Two of these rods, 100,000 a year, pass the pilot's commands up to the turning rotor head of a micro helicopter. Each joins two plastic balls of 2 mm that point outward on 1.1 mm necks and end in a flat 0.55 mm beyond their centres: the lower ball lies 6.3 mm from the mast's axis, the upper one 5.6 mm from it and 13.1 mm higher. The upper end works in a slot 3.5 mm wide. The load is at most 0.5 N in flight, but 5.8 N if the rotor is blocked while both servos stall; the link must go on and off without tools.

The ball centres fix the length: √(13.1² + 0.7²) = 13.12 mm. A snapped eye at each end is the quickest joint to fit and needs no other part, so I mould the link in nylon, which stretches and recovers.

Each seat is 2.02 mm, with mouths of 1.92 mm. The eye stretches by 4% over its ball, and by 5% when it leaves the mould's pin. Its outside is 3.2 mm, which clears the 3.5 mm slot, and it is 0.9 mm thick.

The shank is 1 x 0.9 mm. A pull of 5.8 N stresses it to 6.4 MPa. Under a push it bows at about 4 N when damp, far above the flight load, so in a blocked rotor the link gives elastically. Fillets of 1 mm join shank and eyes.

The part is flat and the same at both ends, so it cannot be fitted the wrong way round.

CAD program (CadQuery, mm):

```python
"""Head link. Lies flat, one eye at the origin and the other along X."""

import math
import cadquery as cq

BALL_PLAY = 0.02
SWASH_Z = 50.2
RING_BALL_R = 6.3
BALL_D = 2
BALL_MOUTH = 1.92
EYE_D = 3.2
EYE_THICK = 0.9
LINK_SHANK = 1
HEAD_Z = 64.9
FLYBAR_DROP = 1.6
CAGE_BALL_R = 5.6
FLYBAR_Z = HEAD_Z - FLYBAR_DROP
LINK_LENGTH = math.hypot(FLYBAR_Z - SWASH_Z, RING_BALL_R - CAGE_BALL_R)


def seat_height(ball, mouth):
    """How far a ball's seat reaches from its middle to each mouth."""
    return math.sqrt(ball**2 - mouth**2) / 2


def ball_seat():
    """The seat in a link's eye, with a lead-in at each mouth, as a body to cut away."""
    lip, face, mouth = seat_height(BALL_D + BALL_PLAY, BALL_MOUTH), EYE_THICK / 2, BALL_MOUTH / 2
    return (
        cq.Workplane("XZ")
        .moveTo(0, -face)
        .lineTo(mouth + face - lip, -face)
        .lineTo(mouth, -lip)
        .threePointArc(((BALL_D + BALL_PLAY) / 2, 0), (mouth, lip))
        .lineTo(mouth + face - lip, face)
        .lineTo(0, face)
        .close()
        .revolve(360, (0, 0, 0), (0, 1, 0))
    )


eyes = (
    cq.Workplane("XY")
    .pushPoints([(0, 0), (LINK_LENGTH, 0)])
    .circle(EYE_D / 2)
    .extrude(EYE_THICK / 2, both=True)
)
shank = (
    cq.Workplane("XY")
    .center(LINK_LENGTH / 2, 0)
    .rect(LINK_LENGTH, LINK_SHANK)
    .extrude(EYE_THICK / 2, both=True)
)
link = (
    eyes.union(shank)
    .edges("|Z")
    .filter(lambda e: abs(abs(e.Center().y) - LINK_SHANK / 2) < 0.01)
    .fillet(1)
)

seat = ball_seat()
result = link.cut(seat).cut(seat.translate((LINK_LENGTH, 0, 0)))
```
